Two battery packs lie side by side on a drone's flat tray under hold-down straps, and one of these at each end keeps them from sliding lengthwise and from closing the gap between them. Each pack is 145 mm wide, 210 mm long and 78 mm high, weighs 4 kg, has edges rounded to 5 mm and rests 1 mm above the tray; the gap is 22 mm, and the tray ends 11 mm beyond the packs. The packs slide in over one of the stops and can be lifted by no more than 10 mm on the way. The stop must hold both packs when the drone is carried on end, which is 78 N, in rain, and 20 are needed a year.

One bar serves both packs: 240 mm long, 8 mm deep and 9 mm high. Height is the tight choice. A pack's flat end begins 6 mm above the tray, so a 6 mm bar would meet only the rounded edge and let the pack climb. At 9 mm, less a 0.8 mm chamfer, 2.2 mm of flat face bears, and the pack needs lifting by just over 8 mm.

A tongue 21 mm wide reaches 17.5 mm in between the packs and leaves half a millimetre on each side. The chamfer round the top guides a pack as it drops in.

The load is light, and PA12 will not cut a pack's case as a metal edge might. Printing from powder makes bar and tongue in one piece without tooling. Four 2.3 mm holes take thread-forming screws from under the tray.

The model, in build123d:

```python
"""Battery stop."""

from build123d import *

LEAD_IN = 0.8
BATTERY_GAP = 22
STOP, STOP_TONGUE, STOP_SCREWS, STOP_PLAY = (240, 8, 9), 20, (-100, -35, 35, 100), 0.5

with BuildPart() as part:
    with BuildSketch():
        RectangleRounded(STOP[0], STOP[1], 2)
        with Locations((0, -STOP_TONGUE / 2)):
            RectangleRounded(BATTERY_GAP - 2 * STOP_PLAY, STOP_TONGUE + STOP[1] / 2, 3)
    extrude(amount=STOP[2])
    chamfer(part.edges().group_by(Axis.Z)[-1], LEAD_IN)
    with Locations([(x, 0, STOP[2]) for x in STOP_SCREWS]):
        Hole(2.3 / 2)

result = part.part
```
